Background: a hydraulic cylinder balances a robot's arm by pulling on a pin. This eye joins its piston rod to the bearing on that pin.

Requirements, measured from the pin's centre:
- Bearing: 68 mm outside, 38 wide, pressed in and central in the eye; it must not wander sideways.
- Rod: M24 × 2, with a threaded end 28 mm long beyond a 36 mm shoulder that seats square, 75 mm from the pin.
- The arm's fork leaves 54 mm between its faces, and 59 mm of radius on the side away from the rod.
- Pull up to 49 kN, repeated at every stroke of the arm; the eye swings on the pin.
- Oak dust, some oil.
- 1,000 pieces a year.

A pulsating 49 kN pull through a ring and into a thread suits a drop forging: the grain follows the eye, and little is left to cut. C45 is enough. The sides are 14 mm thick at the parting, and together they give about 1,290 mm², so the mean stress is 38 MPa.

The eye is 50 mm wide, which leaves 2 mm to each fork face, and its 48 mm radius clears the fork behind. Both halves have 5° of draft from the middle plane, with edges rounded to 3 mm.

The bore is 67.97 mm for a press fit and stops 6 mm short of one face, where a 62 mm lip locates the bearing centrally. The neck is faced square for the rod's shoulder. Its thread is 31 mm deep, and the hole ends 6 mm from the bearing's bore. That holds only with a flat floor, as drawn: the 118° point of a common 22 mm drill is 6.6 mm long, and beyond a full 35 mm it would break into the bearing's seat. So the drill's tip stops short of 35 mm, and an end mill cuts the floor flat at that depth.

The part in CadQuery (millimetres):

```python
"""Rod eye. The pin's axis is z, the eye's faces lie at z = 0 and z = 50, and the rod enters from +x."""

import cadquery as cq

FORGE_DRAFT = 5

CENTRE = [(0, 0)]
EYE_NECK = 75
FINE = 2
ROD_THREAD_D = 24
ROD_EYE = [(EYE_NECK + 3.9, 25), (22, 48), (-48, 48), (-48, -48), (22, -48), (EYE_NECK + 3.9, -25)]
ROD_EYE_W = 50
ROD_EYE_SEAT = [(67.97, 44), (62, 50)]  # P7

outline = (
    cq.Sketch()
    .polygon(ROD_EYE + ROD_EYE[:1])
    .vertices(">>X[1]")
    .fillet(60)
    .reset()
    .vertices(">X")
    .fillet(6)
    .reset()
    .vertices("<X")
    .fillet(47.5)
    .reset()
)

top = cq.Workplane("XY", origin=(0, 0, ROD_EYE_W))
front = cq.Workplane("YZ", origin=(EYE_NECK, 0, ROD_EYE_W / 2))

# a forging, drafted to both sides of its parting, with rounded edges
eye = (
    cq.Workplane("XY", origin=(0, 0, ROD_EYE_W / 2))
    .placeSketch(outline)
    .extrude(ROD_EYE_W / 2, both=True, taper=FORGE_DRAFT)
    .faces("|Z")
    .edges()
    .fillet(3)
    .cut(front.rect(100, 100).extrude(10))
)

# a stepped bore with a lead-in at its mouth
(seat_d, seat_depth), (bore_d, _) = ROD_EYE_SEAT
eye = (
    eye.copyWorkplane(top)
    .pushPoints(CENTRE)
    .cboreHole(bore_d, seat_d, seat_depth)
    .edges(cq.selectors.NearestToPointSelector((0, 0, ROD_EYE_W)))
    .chamfer(0.4)
)

# the rod's thread
eye = (
    eye.copyWorkplane(front)
    .pushPoints(CENTRE)
    .cboreHole(ROD_THREAD_D - FINE, ROD_THREAD_D, 31, depth=35)
)

result = eye
```
